- Holds the pivot shaft of a head gate's lever beyond the end of a roof header. One plate on the header's front face and one on its rear face share the shaft.
- Datum: shaft axis, running front to rear, 34.925 mm diameter.
- The header is a 76.2 mm square tube. It ends 50 mm inboard of the datum, and its underside is level with the datum.
- A post's outer face lies 129 mm inboard; other rails begin there.
- In front, the lever's bearing ends 13.2 mm ahead of the header's face.
- Worst load, on the front plate: 35.4 kN outward along the header and 7.6 kN upward.
- Yearly need: 80.

The shaft hangs level with the header's underside, so a plate that simply ran straight out would miss it. This one lies on the header for 65 mm, then drops round the shaft. It starts 14 mm clear of the post, which leaves room for a weld bead.

Thickness is settled by the bearing: there is 13.2 mm, and 12.7 mm plate leaves 0.5 mm. At the header's end the plate is about 69 mm high. The outward force gives 40 MPa directly and 105 MPa from acting 30 mm below the middle; the upward force adds 38. Together that is about 183 MPa, so I choose S355.

The plate is laser cut with a 35.3 mm hole. The shaft slips through both plates and is welded in place, so neither hole needs machining. The front plate is welded to it on the rear face only: a bead in front would foul the bearing, 0.5 mm away. One shape serves front and rear, left and right.

The part in FreeCAD (millimetres):

```python
"""Pivot plate, drawn lying flat: the shaft's axis is z, x points outboard along the header and y points up."""

import math
import FreeCAD as App
import Part
from FreeCAD import Vector

T13 = 12.7
BIG = 76.2
SHAFT_BORE = 35
PASSAGE = 800
OUT_X = PASSAGE / 2 + BIG
HEAD_Z = 1885
ROOF_Z = HEAD_Z + BIG
HEADER_X = 555
LEVER_X = 605
LEVER_Z = 1885


def rounded_path(points, radii):
    """Lines and arcs through corners, each rounded with its radius."""
    count, marks = len(points), []
    for k, (corner, r) in enumerate(zip(points, radii)):
        back = (points[k - 1] - corner).normalize()
        on = (points[(k + 1) % count] - corner).normalize()
        half = back.getAngle(on) / 2
        marks.append((corner + back * (r / math.tan(half)),
                      corner + (back + on).normalize() * (r / math.sin(half) - r),
                      corner + on * (r / math.tan(half))))
    edges = []
    for k, (start, middle, end) in enumerate(marks):
        edges.append(Part.Arc(start, middle, end).toShape())
        following = marks[(k + 1) % count][0]
        if (following - end).Length > 1e-4:
            edges.append(Part.LineSegment(end, following).toShape())
    return Part.Wire(edges)


def plate(corners, t, origin=(0, 0)):
    """A plate from corners (x, y, radius), measured from origin, centred on z = 0."""
    points = [Vector(x - origin[0], y - origin[1], -t / 2) for x, y, r in corners]
    face = Part.Face(rounded_path(points, [r for x, y, r in corners]))
    return face.extrude(Vector(0, 0, t))


origin = (LEVER_X, LEVER_Z)
pivot = plate([(OUT_X + 14, HEAD_Z + 14, 5), (HEADER_X - 5, HEAD_Z + 14, 5), (LEVER_X - 40, LEVER_Z - 42, 30), (LEVER_X + 45, LEVER_Z - 42, 35), (LEVER_X + 45, LEVER_Z + 35, 35),
               (HEADER_X + 20, ROOF_Z - 12, 30), (OUT_X + 14, ROOF_Z - 12, 5)], T13, origin)
pivot = pivot.cut(Part.makeCylinder((SHAFT_BORE + 0.3) / 2, 200, Vector(0, 0, -100)))

result = pivot
Part.show(result)
```
